Inside the rear of a mains-powered controller, a mains filter must sit directly above a low-voltage interface board. This part carries both and screens one from the other.
- Datum: middle of the case's front face at bench level; x right, y back, z up.
- Case: painted steel, joined to the mains earth.
- Floor top z 15.2, M3 screws from below at (x,y) (3,361) (25,361).
- Rear panel's inner face y 400.8, M3 screws through it at (x,z) (-45,47.5) (72.5,47.5).
- Filter on top: M3 at (6,370) (60,370).
- Board below, its upper face at z 35.5: M3 at (-33,361) (83,361), and through its sockets' ears at (-1,387.5) (24,387.5) (41,387.5) (83,387.5).
- Keep clear: a ribbon plug at (-23.5,376), and a cable grommet 11.5 across in the rear panel at (x,z) (-21,36).
- Nothing ahead of y 348.
- Plugs are pushed into the sockets with up to 50 N, along z 27.5.
- Quantity: 1,500 a year.

An earthed metal sheet between filter and board is both screen and support, so the shelf is 1.2 mm galvanised steel, cut flat and folded. It is earthed through its foot and tabs, so the case must be free of paint where these bear.

Its plate is 142 mm wide with its top at z 40.5. That leaves 3.8 mm above the board, set by 5 mm standoffs clinched into the plate. Six holes of 4.2 mm take these, and two more take clinch nuts for the filter.

A leg 36 mm wide folds down at the front and its foot turns back along the floor. Two 12 mm tabs fold up against the rear panel. These four places have M3 threads in extruded collars, 2.3 mm deep, so no loose nut is needed in a closed corner. A 50 N push is not shared equally, as one socket sits beside the right-hand tab. If that tab took it all, with its screw 20 mm above the plug's line, it would bend under 50 x 20 = 1,000 N mm. Its section of 12 x 1.2² / 6 = 2.88 mm³ then sees 347 MPa, far over the 140 MPa or so at which the softest such sheet yields. The leg takes part of the tilt, but the plate's pull alone, 7.6 mm below the screw, makes 132 MPa, so the tab as drawn is too weak. The sheet must be 2 mm thick, with the plate's top kept at z 40.5: the section is then 12 x 2² / 6 = 8 mm³ and sees 125 MPa, and 3 mm is left above the board.

A gap 31 mm wide, open to the rear, clears the ribbon plug, which would otherwise meet the plate, and keeps the plate's edge away from the cable at the grommet.

The model, in CadQuery:

```python
"""Shelf."""

import cadquery as cq

T, R = 1.2, 1.2  # sheet, inside bend radius
BEND = T + R
LENGTH = 403
FLOOR = 14
DECK = FLOOR + T
REAR = LENGTH - 1
COLLAR = 1.1
POST = 4.2
D_SUB_PITCH = 25
SHELF_SCREWS = [(-45, 47.5), (72.5, 47.5)]
REMOTE_X = 62
BUS_X = 11.5
REMOTE_PITCH = 42
PORT_Y = REAR - 14.5
PORT_POSTS = [(x + s * pitch / 2, PORT_Y) for x, pitch in ((REMOTE_X, REMOTE_PITCH), (BUS_X, D_SUB_PITCH)) for s in (-1, 1)]
SHELF_X, SHELF_Y, SHELF_Z, SHELF_TAB, SHELF_TAB_TOP = (-51, 91), 350, 40.5, 12, 53
SHELF_LEG, SHELF_FOOT, SHELF_FEET = (-4, 32), 17, [(3, 361), (25, 361)]
SHELF_GAP = (-39, 369, -8, REAR)  # for the ribbon's plug and the cable at the grommet
FILTER, FILTER_PITCH = (33, 370), 54  # its screws end clear of the interface board's pins
FILTER_POSTS = [(FILTER[0] + s * FILTER_PITCH / 2, FILTER[1]) for s in (-1, 1)]
INTERFACE_POSTS = [(-33, 361), (83, 361)]


def collars(body, plane, places, d=3):
    """Extruded and tapped holes, nearly as long as a nut; the collar stands behind the sheet."""
    points = plane.pushPoints(places)
    return body.union(points.circle((d + T) / 2).extrude(T + COLLAR)).cut(points.circle(d / 2).extrude(T + COLLAR))


# flat sheet, with its gap
x0, y0, x1, y1 = SHELF_GAP
shelf = (
    cq.Workplane("XY", origin=(sum(SHELF_X) / 2, (SHELF_Y + REAR) / 2, SHELF_Z - T))
    .box(SHELF_X[1] - SHELF_X[0], REAR - T - SHELF_Y - 2 * BEND - T, T, centered=(True, True, False))
    .cut(
        cq.Workplane("XY", origin=((x0 + x1) / 2, (y0 + y1) / 2, SHELF_Z - T))
        .rect(x1 - x0, y1 - y0)
        .extrude(T)
    )
)

# leg and foot, bent down at the front
front = SHELF_Y + T
leg = (
    cq.Workplane("YZ", origin=(SHELF_LEG[0], 0, 0))
    .polyline([
        (SHELF_Y + 10, SHELF_Z),
        (front, SHELF_Z),
        (front, DECK),
        (SHELF_Y + SHELF_FOOT, DECK),
        (SHELF_Y + SHELF_FOOT, DECK + T),
        (front + T, DECK + T),
        (front + T, SHELF_Z - T),
        (SHELF_Y + 10, SHELF_Z - T),
    ])
    .close()
    .extrude(SHELF_LEG[1] - SHELF_LEG[0])
    .edges("|X").edges(">>Y[1]").fillet(R)
    .edges("|X").edges("<Y").fillet(BEND)
)
shelf = shelf.union(leg)

# tabs, bent up at the rear
back = REAR - T
tab = (
    cq.Workplane("YZ", origin=(-SHELF_TAB / 2, 0, 0))
    .polyline([
        (REAR - 10, SHELF_Z - T),
        (back, SHELF_Z - T),
        (back, SHELF_TAB_TOP),
        (back - T, SHELF_TAB_TOP),
        (back - T, SHELF_Z),
        (REAR - 10, SHELF_Z),
    ])
    .close()
    .extrude(SHELF_TAB)
    .edges("|X").edges(">>Y[1]").edges("<Z").fillet(R)
    .edges("|X").edges(">Y").edges("<Z").fillet(BEND)
)
for x, _ in SHELF_SCREWS:
    shelf = shelf.union(tab.translate((x, 0, 0)))

shelf = collars(shelf, cq.Workplane("XZ", origin=(0, back, 0)), SHELF_SCREWS)
shelf = collars(shelf, cq.Workplane("XY", origin=(0, 0, DECK)), SHELF_FEET)

shelf = shelf.cut(
    cq.Workplane("XY", origin=(0, 0, SHELF_Z - T))
    .pushPoints(INTERFACE_POSTS + PORT_POSTS + FILTER_POSTS)
    .circle(POST / 2)
    .extrude(T)
)

result = shelf
```
